One removable pin is to serve both the shoulder and the elbow of a wooden kit arm, so 4,000 are needed a year.

- Datum: the face under the pin's head, x along the pin.
- Shoulder: a stack 44 mm wide over its outer plates. Elbow: 43.5 mm. Neither may be clamped.
- In each joint two plates turn on the pin, in round holes of 9.9 mm. The other pieces in the stack are keyed to it by slots of 9.3 x 3.3 mm.
- A cross wedge, 3 mm thick and 4 mm wide, closes the far end. Its near face is at x = 44.5.
- Load: up to 90 N across the pin, shared by two pairs of plates whose middles are 3.25 mm apart.
- Pupils fit it by hand.

A round pin would need a separate key to turn with one link. A flat one keys itself, so the axle is a strip of 3 mm MDF, laser-cut.

The shank is 9 mm wide. It slides through the keyed slots with 0.3 mm to spare, and its corners, 9.5 mm apart, turn in the 9.9 mm holes. Each side carries 45 N over 3.25 mm, or 146 N mm. Even across the flat, the weak way, that is only 11 MPa.

The head is 26 mm wide and 6 mm deep, so it cannot follow the shank into the hole. The wedge bears 44.5 mm from it, which leaves the shoulder 0.5 mm and the elbow 1 mm of end play. The wedge's slot is 3.9 mm across the shank and leaves 2.5 mm of wood on either side. Another 3.9 mm stands beyond it. The tip's corners are rounded to lead in.

CAD program (FreeCAD, mm):

```python
"""Axle. A flat pin: the head bears at x = 0 and the wedge at x = AXLE_GRIP."""

import math

import FreeCAD as App
import Part
from FreeCAD import Vector

T = 3
GRIP = 0.08  # a fixed slot is this much shorter than its tab, whose round corners lead in
GLUE_GAP = 0.2  # and this much wider than the board, for a thick sheet; the wedge goes in dry, so that the pin comes out again
PLAY = 0.25  # between plates that move past each other
FORE_IN = 12.5
BOOM_IN = FORE_IN + T + PLAY
TURRET_IN = BOOM_IN + T + PLAY
AXLE_HEAD, HEAD_H = 26, 6
AXLE_W = 9
AXLE_TIP = 4
AXLE_GRIP = 2 * (TURRET_IN + T + PLAY)
WEDGE_W = 4


def outline(corners):
    """A face through corners (x, y) or (x, y, radius), listed anticlockwise."""
    points = [Vector(c[0], c[1], 0) for c in corners]
    bends = []  # the points along each corner: one if sharp, three if round
    for i, c in enumerate(corners):
        p = points[i]
        if len(c) == 2:
            bends.append([p])
            continue
        radius = c[2]
        to_last = (points[i - 1] - p).normalize()
        to_next = (points[(i + 1) % len(points)] - p).normalize()
        half = to_last.getAngle(to_next) / 2
        inward = (to_last + to_next).normalize()
        setback = radius / math.tan(half)
        bends.append([
            p + to_last * setback,
            p + inward * (radius / math.sin(half) - radius),
            p + to_next * setback,
        ])
    edges = []
    for i, bend in enumerate(bends):
        edges.append(Part.LineSegment(bends[i - 1][-1], bend[0]).toShape())
        if len(bend) == 3:
            edges.append(Part.Arc(*bend).toShape())
    return Part.Face(Part.Wire(edges))


def both_sides(corners):
    """The corners of one half, followed by their mirror images in the x axis."""
    return corners + [(c[0], -c[1], *c[2:]) for c in reversed(corners)]


def slot(length, angle=0, fit=(-GRIP, GLUE_GAP)):
    """A slot for a tab; the fit is along it and across it."""
    along, across = length + fit[0], T + fit[1]
    box = Part.makeBox(along, across, T, Vector(-along / 2, -across / 2, -T / 2))
    return box.rotated(Vector(0, 0, 0), Vector(0, 0, 1), angle)


face = outline(both_sides([(AXLE_GRIP + T + AXLE_TIP, AXLE_W / 2, 1.5), (0, AXLE_W / 2), (0, AXLE_HEAD / 2, 1), (-HEAD_H, AXLE_HEAD / 2, 4)]))
strip = face.translated(Vector(0, 0, -T / 2)).extrude(Vector(0, 0, T))
strip = strip.cut(slot(WEDGE_W, 90).translated(Vector(AXLE_GRIP + T / 2, 0, 0)))

result = strip
Part.show(result)
```
